This body turns on a robot's base and carries the shoulder. Datum: axis 1 and the base's mounting face; x forward, y left, z up.

- Below: reducer 1, case 236 mm, flange 290 mm at z = 172, sixteen M10 on 268 mm.
- Motor 1: upright at x = −142, face at z = 312, spigot 110 mm, four M8 on 145 mm. Its pinion drives a 224 mm wheel on axis 1 at z = 258 to 278, in oil.
- Shoulder axis at x = 175, z = 495. Reducer 2: case 276 mm, flange 330 mm at y = −70, sixteen M12 on 304 mm. Motor 2: face at y = +72, spigot 114 mm, four M12 on 200 mm.
- A fixed 70 mm cable tube rises on axis 1 through a 90 × 10 mm seal at z = 290.
- A 40 mm stop pin hangs from an M12 axle at x = 195, z = 286, and swings 17° each way.
- The lower arm, on reducer 2, ends its swing on two buffers, each held by one M6: one faces up at x = 0, y = −117, z = 338; the other faces forward and 22° up at x = 161, y = −85, z = 268.
- The tube's cables leave at the rear left. Four go to motors 1 and 2; the five for the arm are clamped behind motor 1, by two M5 at x = −209, y = −36, z = 250 and 298.
- Peaks: 3,600 Nm about axis 1, 9,300 Nm about the shoulder, 14,100 Nm of tilt.
- Wash-down. 1,500 a year.

Two large reducers, two motors and an oil room must keep their places under heavy reversing loads. One hollow casting does that without joints: ductile iron, sand cast and parted through axis 1, so both halves of the mould draw sideways. All six sides are then machined.

A round skirt surrounds the gear room with about 12 mm of wall beside the wheel. From it a neck and a hollow column lead forward and up to the shoulder drum. Reducer 2 and its motor face each other across 142 mm, in line, so no gears are needed between them.

The shoulder's sixteen M12 screws see 9,300 / 0.152 = 61 kN. At 42 kN each and 0.15 friction they hold 101 kN.

The stop pin's pocket is 72 mm wide where the pin swings, but only 52 mm round its head, where the chin draws in. Threaded ports serve the oil in both gear rooms, and a lug behind the drum takes the hoist.

The model, in build123d:

```python
"""Frame."""

import math
from collections import namedtuple
from functools import cache
from build123d import *

Pocket = namedtuple("Pocket", "name way mouth floor outline lead turn", defaults=(0, 0))
Holes = namedtuple("Holes", "name kind way level spots d depth turn lean", defaults=(0, 0))  # drill, tap, port, ream; flat: a counterbore that rises from level; turned about Z or leaned about Y
Groove = namedtuple("Groove", "name way level outline width depth turn", defaults=(0,))
Teeth = namedtuple("Teeth", "module count start end play", defaults=(0.03,))  # play: the backlash of the mesh, half of it off each gear
Key = namedtuple("Key", "width height depth length")  # DIN 6885; depth: in the shaft
Bearing = namedtuple("Bearing", "bore outside width")
Motor = namedtuple("Motor", "side length flange circle screw spigot shaft reach cap key")
Reducer = namedtuple("Reducer", "carrier length case case_from flange flange_from flange_to crank sun bore")
PITCH = {3: 0.5, 4: 0.7, 5: 0.8, 6: 1, 8: 1.25, 10: 1.5, 12: 1.75, 16: 2}
PORT_PITCH = {10: 1, 16: 1.5}
TAP_DRILL = {3: 2.5, 4: 3.3, 5: 4.2, 6: 5, 8: 6.8, 10: 8.5, 12: 10.2, 16: 14}
DRILL_POINT = 140
LEAD = 0.5  # lead-in chamfer of seats and shaft ends
STOCK = 3  # machining stock on castings
DRAFT = 1.5


def polar(radius, angle, about=(0, 0)):
    return about[0] + radius * math.cos(math.radians(angle)), about[1] + radius * math.sin(math.radians(angle))


def circle_of(count, diameter, first=0, about=(0, 0)):
    return [polar(diameter / 2, first + 360 * k / count, about) for k in range(count)]


def disc(diameter, at=(0, 0)):
    return [(*at, diameter / 2)]


def oblong(u0, u1, v0, v1, r):
    return [(u1 - r, v0 + r, r), (u1 - r, v1 - r, r), (u0 + r, v1 - r, r), (u0 + r, v0 + r, r)]


def grown(outline, by):
    return [(u, v, r + by) for u, v, r in outline]


def shifted(spots, by):
    return [(u + by[0], v + by[1]) for u, v in spots]


def leaned(outline, lean):
    """An outline across Y, turned about Y."""
    return [(*polar(v, 90 - lean, polar(u, -lean)), r) for u, v, r in outline]


def sense(way):
    return -1 if way[0] == "-" else 1


def facing(name, way, level, outline, turn=0):
    return Pocket(name, way, level + 3 * STOCK * sense(way), level, outline, 0, turn)


def seat(name, way, mouth, floor, diameter, at=(0, 0), lead=LEAD):
    return Pocket(name, way, mouth, floor, disc(diameter, at), lead)


def port(name, way, level, spots, depth, d=16, rise=20):
    """Spot faces and fine threads for DIN 908 plugs."""
    return [*(Pocket(name + " spot face", way, level + rise * sense(way), level, disc(d + 8, at)) for at in spots), Holes(name, "port", way, level, spots, d, depth)]


def centres(a, b):
    return a.module * (a.count + b.count) / 2


SHOULDER = (175, 495)  # axis 2, forward of axis 1 and above the mounting face
BIG_MOTOR = Motor(176, 247, 16, 200, 12, 114, 35, 70, 58, Key(10, 8, 5, 50))
MID_MOTOR = Motor(130, 236, 12, 145, 8, 110, 24, 54, 50, Key(8, 7, 4, 22))
REDUCER_1 = Reducer(190, 106, 236, 8, 290, 18, 32, 136, 92, 72)
REDUCER_2 = Reducer(256, 102, 276, 8, 330, 22, 42, 140, 32, 0)
SEAL_1 = Bearing(70, 90, 10)
PINION_1, WHEEL_1 = Teeth(2, 32, 257, 281, 0.08), Teeth(2, 110, 258, 278, 0.08)
STOP_RADIUS = 195
SKIRT_Z, DECK_Z, MOTOR_1_Z, DRUM_Y, MOTOR_2_Y = 172, 290, 312, -70, 72
MOTOR_1_AT = (-centres(PINION_1, WHEEL_1), 0)
SKIRT = [(0, 169), (148, 169), (153, 174), (155, 182), (155, 194), (152, 200), (150, 280), (144, 291), (130, 304), (0, 322)]
DRUM = [(0, -73), (165, -73), (168, 0), (166, 12), (160, 18), (149, 18), (146, 10), (141, 10), (138, 40), (133, 46), (124, 46), (121, 52), (0, 54)]  # radius, y
NECK = [(208, 40, 120, -20, 20), (224, 30, 165, -44, 56), (241, 20, 226, -50, 58), (262, 20, 258, -56, 56), (296, 20, 284, -62, 44), (335, 20, 308, -66, 24), (390, 20, 332, -67, 17), (470, 20, 341, -67, 16)]  # z, rear, front, right, left
COLUMN = [(60, 300, 20), (100, 600, 20), (20, 545, 25), (-34, 470, 24), (-38, 300, 20)]
HOOD = oblong(-36, 78, 280, 400, 16)
HOOD_Y, HOOD_CAP, HOOD_CAP_D = 112, (28, 353), 60
LIFTING_LUG, LIFTING_EYE = [(40, 560, 10), (110, 640, 10), (-8, 644, 13), (-22, 590, 12), (-18, 540, 12)], (4, 624)
MOTOR_1_BOSS = [(-140, 222, 16), (-85, 307, 9), (-203, 307, 9), (-200, 246, 12)]
FRAME_MARKS = (-10, 94)  # synchronisation lugs round the drum
GEAR_ROOM = [(0, 160), (115, 160), (115, 206), (138, 216), (138, 272), (126, 287), (35, 287), (35, 330), (0, 330)]
DRUM_ROOM = [(0, -80), (135, -80), (135, -42), (141, -36), (141, -5), (124, 8), (122, 34), (86, 38), (82, 57), (54, 57), (54, 82), (0, 82)]
HARNESS_WAY, HARNESS_WAY_Z = [(0, 0, 44), (36, 72, 30), (-75, 82, 20), (-80, 50, 20)], (320, 390)
STOP_PIVOT = 286
STOP_AXLE_D = 12
STOP_STEP = STOP_PIVOT - 6  # above it the pocket is narrower, as the chin draws in
STOP_POCKETS = [Pocket(name, "-Z", mouth, floor, oblong(STOP_RADIUS - 20.5, STOP_RADIUS + 20.5, -half, half, 11))
                for name, mouth, floor, half in (("stop pin pocket", 215, STOP_STEP, 36), ("room for the pin's head", STOP_STEP, STOP_PIVOT + 23, 26))]
STOP_SEAT = Holes("stop screw seat", "flat", "+X", 236, [(0, STOP_PIVOT)], 22, 54)
STOP_AXLE = [Holes("stop screw", "drill", "+X", STOP_SEAT.level, STOP_SEAT.spots, STOP_AXLE_D + 0.2, 22), Holes("stop screw", "tap", "+X", STOP_RADIUS - 20.5, STOP_SEAT.spots, STOP_AXLE_D, 22)]
CASE_1_TAPS = Holes("reducer 1 screws", "tap", "-Z", SKIRT_Z, circle_of(16, 268, 11.25), 10, 20)
CASE_2_TAPS = Holes("reducer 2 screws", "tap", "-Y", DRUM_Y, circle_of(16, 304, 11.25, SHOULDER), 12, 24)
MOTOR_1_TAPS = Holes("motor 1 screws", "tap", "+Z", MOTOR_1_Z, circle_of(4, MID_MOTOR.circle, 45, MOTOR_1_AT), 8, 16)
MOTOR_2_TAPS = Holes("motor 2 screws", "tap", "+Y", MOTOR_2_Y, circle_of(4, BIG_MOTOR.circle, 45, SHOULDER), 12, 23)
FRAME_DAMPER = Holes("damper screw", "tap", "+Z", 338, [(0, -117)], 6, 14)
FORWARD_DAMPER = Holes("forward damper screw", "tap", "+X", 250, [(-85, 188)], 6, 14, lean=-22)  # the lower arm's lug lands flat on this damper, just past the forward end of axis 2
FORWARD_BOSS = leaned(oblong(170, FORWARD_DAMPER.level + STOCK + 1, 156, 220, 7), FORWARD_DAMPER.lean)
CLAMP_SCREWS = [(0, -24), (0, 24)]
FRAME_HOLDER_AT = (-36, 274)
FRAME_HOLDER_TAPS = Holes("holder screws", "tap", "-X", -209, shifted(CLAMP_SCREWS, FRAME_HOLDER_AT), 5, 10)
FRAME_PORTS = [port("axis 2 oil", "+Y", 50, [polar(112, 100, SHOULDER), polar(112, 260, SHOULDER)], 20), port("axis 1 oil", "+Y", 146, [(-52, 256), (-42, 226)], 26),
               port("axis 1 fill and level", "-Y", -146, [(52, 276)], 26)]  # filled to its lip, the oil stands half way up the teeth of wheel and pinion
FRAME_CUTS = [
    facing("reducer 1 face", "-Z", SKIRT_Z, disc(320)),
    seat("reducer 1 seat", "-Z", SKIRT_Z, 210, REDUCER_1.case, lead=1),
    facing("underside of the deck", "-Z", DECK_Z, disc(130)),
    seat("seal seat", "-Z", DECK_Z, DECK_Z + SEAL_1.width, SEAL_1.outside),
    seat("cable tube way", "-Z", DECK_Z + SEAL_1.width, 324, 76, lead=0),
    *STOP_POCKETS,
    CASE_1_TAPS,
    facing("motor 1 face", "+Z", MOTOR_1_Z, oblong(-222, -75, -80, 80, 11)),
    seat("motor 1 seat", "+Z", MOTOR_1_Z, MOTOR_1_Z - 5, MID_MOTOR.spigot, MOTOR_1_AT),
    seat("pinion room", "+Z", MOTOR_1_Z - 5, 244, 76, MOTOR_1_AT, 0),
    MOTOR_1_TAPS,
    facing("damper pad", "+Z", FRAME_DAMPER.level, oblong(-42, 42, -152, -88, 11)),
    FRAME_DAMPER,
    facing("reducer 2 face", "-Y", DRUM_Y, disc(340, SHOULDER)),
    seat("reducer 2 seat", "-Y", DRUM_Y, -37, REDUCER_2.case, SHOULDER, 1),
    CASE_2_TAPS,
    Pocket("holder pad", "-Y", -72, FRAME_HOLDER_AT[0] + 16, oblong(-235, FRAME_HOLDER_TAPS.level, 222, 330, 11)),
    FRAME_HOLDER_TAPS,
    Pocket("forward damper pad", "-Y", -110, -62, leaned(oblong(FORWARD_DAMPER.level, FORWARD_DAMPER.level + 26, 145, 231, 11), FORWARD_DAMPER.lean)),
    FORWARD_DAMPER,
    facing("motor 2 face", "+Y", MOTOR_2_Y, oblong(SHOULDER[0] - 94, SHOULDER[0] + 94, SHOULDER[1] - 94, SHOULDER[1] + 94, 20)),
    seat("motor 2 seat", "+Y", MOTOR_2_Y, 55, BIG_MOTOR.spigot, SHOULDER),
    MOTOR_2_TAPS,
    facing("cap face", "+Y", HOOD_Y + 2, disc(84, HOOD_CAP)),
    seat("cap seat", "+Y", HOOD_Y + 2, 78, HOOD_CAP_D, HOOD_CAP),
    seat("lifting eye", "+Y", 15, -15, 30, LIFTING_EYE, 0),
    *(cut for cuts in FRAME_PORTS for cut in cuts),
    STOP_SEAT,
    *STOP_AXLE,
]


def point(way, u, v, w):
    return Vector({"X": (w, u, v), "Y": (u, w, v), "Z": (u, v, w)}[way[-1]])


def plane_at(way, level=0, at=(0, 0)):
    """The plane at that level, looking that way."""
    return Plane(point(way, *at, level), point(way, 1, 0, 0), point(way, 0, 0, sense(way)))


def corner_arcs(outline):
    """For each corner disc: the angles at which the band meets it and leaves it."""
    leaves = []
    for (u, v, r), (s, t, q) in zip(outline, outline[1:] + outline[:1]):
        leaves.append(math.degrees(math.atan2(t - v, s - u) - math.acos((r - q) / math.hypot(s - u, t - v))))
    return [(leaves[k - 1], leaves[k - 1] + (leaves[k] - leaves[k - 1]) % 360) for k in range(len(outline))]


def sketch_of(outline, way="Z", level=0):
    """The face inside an outline."""
    if len(outline) == 1:
        return Face(Wire.make_circle(outline[0][2], plane_at(way[-1], level, outline[0][:2])))
    arcs = [[point(way, *polar(r, a, (u, v)), level) for a in (start, (start + end) / 2, end)] for (u, v, r), (start, end) in zip(outline, corner_arcs(outline))]
    return Face(Wire([edge for arc, after in zip(arcs, arcs[1:] + arcs[:1]) for edge in (Edge.make_three_point_arc(*arc), Edge.make_line(arc[2], after[0]))]))


def prism(outline, way, start, end, mode=Mode.ADD):
    return extrude(sketch_of(outline, way, start), end - start, dir=point(way, 0, 0, 1), mode=mode)


def turned(profile, way="Z", at=(0, 0), mode=Mode.ADD):
    """Revolves a profile of (radius, level) about an axis through at."""
    half = Face(Wire.make_polygon([point(way, at[0], at[1] - r, w) for r, w in profile]))
    return revolve(half, Axis(point(way, *at, 0), point(way, 0, 0, 1)), mode=mode)


def lofted(rows, way, mode=Mode.ADD, ruled=True):
    return loft([sketch_of(outline, way, level) for level, outline in rows], ruled=ruled, mode=mode)


def drafted(outline, way, parting, *ends, edge=0, mode=Mode.ADD):
    """A boss that is widest at the parting and leans in toward each end, where its edge is rounded off."""
    rows = [(parting, outline)]
    for end in ends:
        lean, back = abs(end - parting) * math.tan(math.radians(DRAFT)), math.copysign(edge, parting - end)
        for angle in (0, 30, 60, 90) if edge else (90,):
            across, along = polar(1, angle)
            rows.append((end + back * (1 - along), grown(outline, -lean - edge * (1 - across))))
    return lofted(sorted(rows), way, mode)


def eased(rows, count=16):
    """Rows at even steps, on curves that pass through the given ones and never overshoot them."""
    rates = [[(v - u) / (b[0] - a[0]) for u, v in zip(a, b)] for a, b in zip(rows, rows[1:])]
    slopes = [rates[0], *([2 * p * q / (p + q) if p * q > 0 else 0 for p, q in zip(a, b)] for a, b in zip(rates, rates[1:])), rates[-1]]
    out = []
    for i in range(count):
        s = rows[0][0] + i * (rows[-1][0] - rows[0][0]) / (count - 1)
        k = min(sum(r[0] <= s for r in rows), len(rows) - 1) - 1
        h = rows[k + 1][0] - rows[k][0]
        t = (s - rows[k][0]) / h
        out.append([(1 + 2 * t) * (1 - t) ** 2 * a + t * (1 - t) ** 2 * h * p + t * t * (3 - 2 * t) * b + t * t * (t - 1) * h * q for a, b, p, q in zip(rows[k], rows[k + 1], slopes[k], slopes[k + 1])])
    return out


def pitch_of(holes):
    return (PORT_PITCH if holes.kind == "port" else PITCH)[holes.d]


def hole_sizes(holes):
    """Drill diameter, drilled depth, and the depth that is tapped or reamed."""
    if holes.kind == "tap":
        return TAP_DRILL[holes.d], holes.depth + 3 * pitch_of(holes), holes.depth
    if holes.kind == "port":
        return holes.d - pitch_of(holes), holes.depth + 4, min(holes.depth, round(1.6 * holes.d))
    if holes.kind == "ream":
        return holes.d - 0.2, holes.depth + 1.5, holes.depth
    return holes.d, holes.depth, 0


def cutter_of(cut):
    """The room that one machined feature takes out."""
    s = sense(cut.way)
    with BuildPart() as room:
        if isinstance(cut, Pocket) and cut.lead:
            (u, v, r), = cut.outline
            turned([(0, cut.floor), (r, cut.floor), (r, cut.mouth - s * cut.lead), (r + cut.lead + 0.2, cut.mouth + s * 0.2), (0, cut.mouth + s * 0.2)], cut.way, (u, v))
        elif isinstance(cut, Pocket):
            prism(cut.outline, cut.way, cut.floor, cut.mouth + s * 0.1)
        elif isinstance(cut, Groove):
            prism(grown(cut.outline, cut.width / 2), cut.way, cut.level - s * cut.depth, cut.level + s * 0.1)
            prism(grown(cut.outline, -cut.width / 2), cut.way, cut.level - s * cut.depth, cut.level + s * 0.1, Mode.SUBTRACT)
        elif cut.kind == "flat":
            prism(disc(cut.d), cut.way, cut.level, cut.level + s * cut.depth)
        else:
            drill, deep, sized = hole_sizes(cut)
            tip = deep + drill / 2 / math.tan(math.radians(DRILL_POINT / 2))
            wall = [(cut.d / 2, -0.1), (cut.d / 2, sized), (drill / 2, sized)] if sized else [(drill / 2, -0.1)]
            turned([(r, cut.level - s * w) for r, w in [(0, -0.1), *wall, (drill / 2, deep), (0, tip)]], cut.way)
    return [Rot(0, getattr(cut, "lean", 0), cut.turn) * Pos(point(cut.way, *at, 0)) * room.part.solid() for at in getattr(cut, "spots", [(0, 0)])]


def machine(cuts):
    """Takes faces, seats, grooves and holes out of the piece that is being built."""
    for kind in ((Pocket, Groove), Holes):
        rooms = [room for cut in cuts if isinstance(cut, kind) for room in cutter_of(cut)]
        if rooms:
            add(rooms, mode=Mode.SUBTRACT)


def neck_section(rear, front, right, left, r=12):
    nose = min(14, (left - right) / 4)
    return [(front - r - nose, right + r, r), (front - r, 0, r), (front - r - 0.9 * (left - r), left - r, r), (rear + r + 3, left - r, r), (rear + r, 0, r), (rear + r + 3, right + r, r)]


@cache
def frame_skin():
    x, z = SHOULDER
    with BuildPart() as mark:
        drafted(oblong(155, 180, -14, 14, 4), "Y", 0, -34, 24, edge=2)
    with BuildPart() as skin:
        turned(SKIRT)
        turned(DRUM, "Y", SHOULDER)
        lofted([(row[0], neck_section(*row[1:])) for row in eased(NECK, 20)], "Z", ruled=False)
        drafted(COLUMN, "Y", 0, -64, 34, edge=10)
        drafted(HOOD, "Y", 0, HOOD_Y, edge=8)
        drafted(disc(76, HOOD_CAP), "Y", HOOD_Y - 10, HOOD_Y + 5)
        drafted(MOTOR_1_BOSS, "Y", 0, -69, 69, edge=5)
        drafted(oblong(x - 90, x + 90, z - 90, z + 90, 22), "Y", 40, MOTOR_2_Y + STOCK)
        drafted(LIFTING_LUG, "Y", 0, -13, 13, edge=4)
        drafted(oblong(-28, 28, 285, FRAME_DAMPER.level + 4, 5), "Y", -50, -141)
        drafted(FORWARD_BOSS, "Y", -38, -106, edge=3)
        add([Pos(x, 0, z) * Rot(0, -a, 0) * mark.part for a in FRAME_MARKS])
        for *_, holes in FRAME_PORTS:
            for at in holes.spots:
                drafted(disc(29, at), "Y", holes.level - 22 * sense(holes.way), holes.level + 4 * sense(holes.way))
    return skin.part


@cache
def frame_room():
    with BuildPart() as hollow:  # inside the column
        prism([(150, 310, 12), (150, 420, 12), (20, 520, 12), (-35, 465, 12), (-35, 335, 12)], "Y", -50, 2)
        prism(disc(310, SHOULDER), "Y", -60, 10, Mode.SUBTRACT)
    with BuildPart() as room:
        turned(GEAR_ROOM)
        prism(HARNESS_WAY, "Z", *HARNESS_WAY_Z)
        add(hollow.part)
        for pocket in STOP_POCKETS:
            prism(grown(pocket.outline, -STOCK), "Z", SKIRT_Z, pocket.floor - STOCK)
        turned(DRUM_ROOM, "Y", SHOULDER)
    return room.part


skin = frame_skin()
room = frame_room()
cuts = FRAME_CUTS

with BuildPart() as piece:
    add(skin)
    add(room, mode=Mode.SUBTRACT)
    machine(cuts)

result = piece.part
```
